- Carries the battery of a tracked robot: 260 mm wide, 190 long, 96 high, 7 kg, edges rounded by 4 mm.
- Datum: the battery's centre, x across and y along the robot.
- It rests on two steel bars across the hull, 20 mm wide, centred at y ±110. Each has M6 threads at x ±54.
- Two sheet steel straps go over the battery at x ±54. Their feet share those threads, and they hold the battery down and from sliding along y.
- Two hexagon standoffs, 7 mm across flats, rise from the front bar at x ±30 and must pass.
- Hull: 320 mm wide inside, dry.
- Load: 5 g shocks, in any direction.
- 30 a year.

The straps already hold the battery down and lengthwise. What is left is a floor, and something to stop it sideways. A channel gives both: one blank of 2 mm 5052 sheet, laser-cut and folded twice.

Inside it is 261 mm wide, so the battery has 0.5 mm each side. The bends' 2 mm inner radius stays clear of the battery's 4 mm edges. The length is 244 mm, enough to reach over both bars and under the straps' feet.

The 25 mm sides also act as ribs. At 5 g the battery weighs 343 N over a 220 mm span, or 9.4 N m, and the channel sees about 13 MPa. A flat sheet would sag almost 4 mm.

The M6 screws get 6.6 mm holes and the standoffs 12 mm ones. Both patterns are repeated at the rear, so the tray fits either way round.

The model, in FreeCAD:

```python
"""Battery tray."""

import FreeCAD as App
import Part
from FreeCAD import Vector

BEND_R = 2
MEMBER_Y = (-305, -85, 140, 244)
GEARBOX_X = 86
MOTOR_SLOT_X = 32
BATTERY_W = 260
BATTERY_Y = sum(MEMBER_Y[:2]) / 2
TRAY_T = 2
TRAY_L = 244
TRAY_SIDE = 25
STRAP_X = GEARBOX_X - MOTOR_SLOT_X
STANDOFF_X = 30
STRAP_SCREWS = [(s * STRAP_X, y) for s in (-1, 1) for y in MEMBER_Y[:2]]
CLEAR = {2.5: 2.9, 3: 3.4, 4: 4.5, 5: 5.5, 6: 6.6, 8: 9}


def rounded_block(half_width, bottom, height, radius):
    """A block as long as the tray, with its two long bottom edges rounded."""
    block = Part.makeBox(2 * half_width, TRAY_L, height, Vector(-half_width, -TRAY_L / 2, bottom))
    edges = [e for e in block.Edges
             if abs(e.CenterOfMass.y) < 1e-6 and abs(e.CenterOfMass.z - bottom) < 1e-6]
    return block.makeFillet(radius, edges)


def hole(x, y, radius):
    """A cutter through the floor of the tray."""
    return Part.makeCylinder(radius, TRAY_T + 2, Vector(x, y, -1))


TRAY_X = BATTERY_W / 2 + 0.5 + TRAY_T

outside = rounded_block(TRAY_X, 0, TRAY_SIDE, BEND_R + TRAY_T)
inside = rounded_block(TRAY_X - TRAY_T, TRAY_T, TRAY_SIDE, BEND_R)
tray = outside.cut(inside)

holes = [hole(x, y - BATTERY_Y, CLEAR[6] / 2) for x, y in STRAP_SCREWS]
holes += [hole(x, y - BATTERY_Y, 6) for x in (-STANDOFF_X, STANDOFF_X) for y in MEMBER_Y[:2]]
tray = tray.cut(holes)

result = tray
Part.show(result)
```
